This sheet, stacked 116 mm high behind four end sheets that lack only its magnet grooves, 118 mm in all, forms both the magnetic circuit and the outer frame of a two-phase stepper motor. Measured from the axis, it surrounds a 48.8 mm rotor of 50 teeth with 0.1 mm of air. It carries eight coils, each 6 mm thick on either side of its pole and lying 27.9 to 36.7 mm out, wound in place by a nozzle. Magnet bars of 1.5 × 0.8 mm sit between neighbouring stator teeth. Four M4 screws pass through, 24 mm off centre and 38 mm out on each side, and M5 mounting screws on a 69.6 mm square need access past the corners. The outside must stay within 87 mm square. Flux alternates at up to 1,250 Hz. 1,160,000 sheets are needed a year.

More than a million sheets a year call for a progressive die and 0.5 mm electrical steel. Thinner sheet would run cooler at 1,250 Hz but needs more strokes for the same stack.

Eight poles stand round a 49 mm bore, each with five teeth at the rotor's 7.2° pitch. The four grooves between them are 1.6 mm wide and 0.95 mm deep, which leaves 0.05 mm for glue round the bar and sets it back 0.1 mm from the bore. Pole necks are 7 mm wide. Half a pole's flux goes each way round, so the yoke needs 3.5 mm; 4.6 mm remains inside the screw holes. Slot mouths of 5.6 mm let the nozzle in.

The outside is 85.9 mm square with a channel of 7 mm inner radius at each corner for the M5 screws. Of eight 4.4 mm holes, four take the tie screws and four the stacking pins.

The model, in build123d:

```python
"""Stator lamination."""

import functools
from math import radians, tan
from build123d import *

SIDE = 85.9
FLAT = 56  # width of each flat, between the corner channels
CORNER_R = 4
CHANNEL_R = 7
TIE_ACROSS = 24
TIE_OUT = 38
SHEET = 0.5
BORE = 49
POLES = 8
POLE_PITCH = 360 / POLES
POLE_W = 7
NECK_AT = 28.7  # axis to the foot of the pole shoe
SHOE_ANGLE = 33  # slope of the shoe's back
YOKE_AT = 37  # axis to the back of the winding slots
SLOT_R, BACK_R = 2, 16  # the corners of a winding slot, and the middle of its back
MOUTH_W = 5.6  # opening for the winding nozzle
POLE_TEETH = 5
STACK_HOLE = 4.4
BAR_W, BAR_H = 1.5, 0.8  # slot magnets, ground within 0.02; short, wide teeth between them keep out of saturation
BAR_SETBACK = 0.1  # at the least: a bar's own pull draws it down into its glue
GLUE_LINE = 0.05
TEETH = 50
TOOTH_PITCH = 360 / TEETH
QUARTERS = (0, 90, 180, 270)
POLE_ANGLES = [k * POLE_PITCH for k in range(POLES)]
SLOT_ANGLES = [a + POLE_PITCH / 2 for a in POLE_ANGLES]
BAR_ANGLES = [a + (k - POLE_TEETH / 2) * TOOTH_PITCH for a in POLE_ANGLES for k in range(1, POLE_TEETH)]


def slope(length, angle):
    return length * tan(radians(angle))


def tie_places(hand=1):
    """The four tie screws, seen from the shaft end; hand -1 gives them seen from the rear."""
    return [Rot(0, 0, a) * Pos(-hand * TIE_ACROSS, TIE_OUT) for a in QUARTERS]


@functools.cache
def frame_outline():
    """The square with its four corner channels."""
    with BuildSketch() as outline:
        Rectangle(SIDE, FLAT)
        Rectangle(FLAT, SIDE)
        corners = outline.vertices().sort_by_distance((0, 0, 0))
        fillet(corners[:4], CHANNEL_R)
        fillet(outline.vertices().sort_by_distance((0, 0, 0))[-8:], CORNER_R)
    return outline.sketch


def slot_corners(inset=0):
    """Corners of a winding slot that lies along +x, with its walls moved in by inset."""
    half = POLE_PITCH / 2
    side = POLE_W / 2 + inset
    back = YOKE_AT - inset
    neck = NECK_AT + inset * tan(radians(45 - SHOE_ANGLE / 2))
    tip = (neck + slope(side, SHOE_ANGLE)) / (1 + slope(1, half) * slope(1, SHOE_ANGLE))
    on_pole = [(tip, slope(tip, half)), (neck, side), (back, side), (back, slope(back, half))]
    lower = [Vector(p).rotate(Axis.Z, -half) for p in on_pole]
    return [(p.X, p.Y) for p in lower] + [(p.X, -p.Y) for p in lower[2:0:-1]]


@functools.cache
def slot_outline(inset=0):
    """A winding slot with its mouth, which opens to the bore."""
    with BuildSketch() as outline:
        Polygon(*slot_corners(inset), align=None)
        fillet(outline.vertices().sort_by(Axis.X)[1:-1], SLOT_R - inset)
        fillet(outline.vertices().sort_by(Axis.X)[-1], BACK_R - inset)
        with Locations((NECK_AT, 0)):
            Rectangle(2 * MOUTH_W, MOUTH_W, align=(Align.MAX, Align.CENTER))
    return outline.sketch


def slot_pattern(inset=0):
    return [Rot(0, 0, a) * slot_outline(inset) for a in SLOT_ANGLES]


BAR_AT = BORE / 2 + BAR_SETBACK
BAR_SLOT_W = BAR_W + 2 * GLUE_LINE
BAR_SLOT_FLOOR = BAR_AT + BAR_H + GLUE_LINE


def make_end_lamination():
    with BuildPart() as lamination:
        with BuildSketch():
            add(frame_outline())
            Circle(BORE / 2, mode=Mode.SUBTRACT)
            add(slot_pattern(), mode=Mode.SUBTRACT)
            # Four holes take the tie screws, four the stacking pins
            with Locations(*tie_places(), *tie_places(-1)):
                Circle(STACK_HOLE / 2, mode=Mode.SUBTRACT)
        extrude(amount=SHEET)
    return lamination.part


with BuildPart() as lamination:
    add(make_end_lamination())
    with BuildSketch():
        with Locations(*[Rot(0, 0, a) * Pos(BAR_SLOT_FLOOR, 0) for a in BAR_ANGLES]):
            Rectangle(2 * BAR_H, BAR_SLOT_W, align=(Align.MAX, Align.CENTER))
    extrude(amount=SHEET, mode=Mode.SUBTRACT)

result = lamination.part
```
